A wheeled robot base has a spring damper at each corner. The damper's lower eye hangs on a pin in a forked link. The eye is narrower than the fork, so a piece is needed on each side to centre it and let it swing.

- Eye: 22 mm wide, bore 14 mm, 21 mm outside diameter. Stay within that diameter.
- Fork: inner faces 42.4 mm apart, centred on the eye.
- Pin: steel, 9.96 mm, straight through both.
- Load: up to 1.8 kN across the pin, with the robot on two wheels. The eye rocks through about 10°.
- The damper, with its pieces already in place, is pushed into the fork by hand.
- Dry indoor use, no regreasing.
- 800 a year, two for each damper.

The gap on each side is (42.4 − 22) / 2 = 10.2 mm. A collar 10 long fills it and leaves 0.2 mm to swing freely.

The piece must stay in the eye while the damper goes in, so it has a spigot 10 long and 14.04 across, pressed into the 14 bore. Two spigots fit in the 22 mm eye with 2 mm between them.

The bore is 10.1, so the spacer turns on the pin. Under the spigots the pressure is 1,800 / (2 × 10 × 10) = 9 MPa, which brass on steel takes at this slow rocking if it is greased. Run dry, the bore would wear and squeak, so smear it and the pin with grease at assembly. The pin's surface slips less than 1 mm in a 10° swing, so this one greasing should last; play at the pin would show that it hasn't. That saves a separate bush. Brass C360 also turns fast from bar.

The collar is 16 across. Its outer edge has a 1 mm chamfer that leads it into the fork, and the spigot has 0.5 mm for the press. The bore is chamfered 0.5 at the collar's end, where the pin enters.

The part in CadQuery (millimetres):

```python
"""Short spacer."""

import cadquery as cq

LEAD_IN = 0.5
LINK_FORK = 42.4
FORK_LEAD = 1
PIN_D = 10
DAMPER_EYE_W = 22
DAMPER_EYE_D = 14
SPACER_D, SPACER_BORE, SPACER_SPIGOT_L = 16, PIN_D + 0.1, 10
SPACER_L = (LINK_FORK - DAMPER_EYE_W) / 2 - 0.2


def section(points):
    """The half section of a round piece, from (diameter, z) points."""
    return cq.Workplane("XZ").polyline([(d / 2, z) for d, z in points]).close()


def eye_spacer(length):
    """Its spigot is pressed into the damper's eye, and it turns on the pin."""
    spigot, low = DAMPER_EYE_D + 0.04, -SPACER_SPIGOT_L
    return section([
        (SPACER_BORE, low),
        (spigot - 2 * LEAD_IN, low),
        (spigot, low + LEAD_IN),
        (spigot, 0),
        (SPACER_D, 0),
        (SPACER_D, length - FORK_LEAD),
        (SPACER_D - 2 * FORK_LEAD, length),
        (SPACER_BORE + 2 * LEAD_IN, length),
        (SPACER_BORE, length - LEAD_IN),
    ]).revolve(360, (0, 0, 0), (0, 1, 0))


result = eye_spacer(SPACER_L)
```
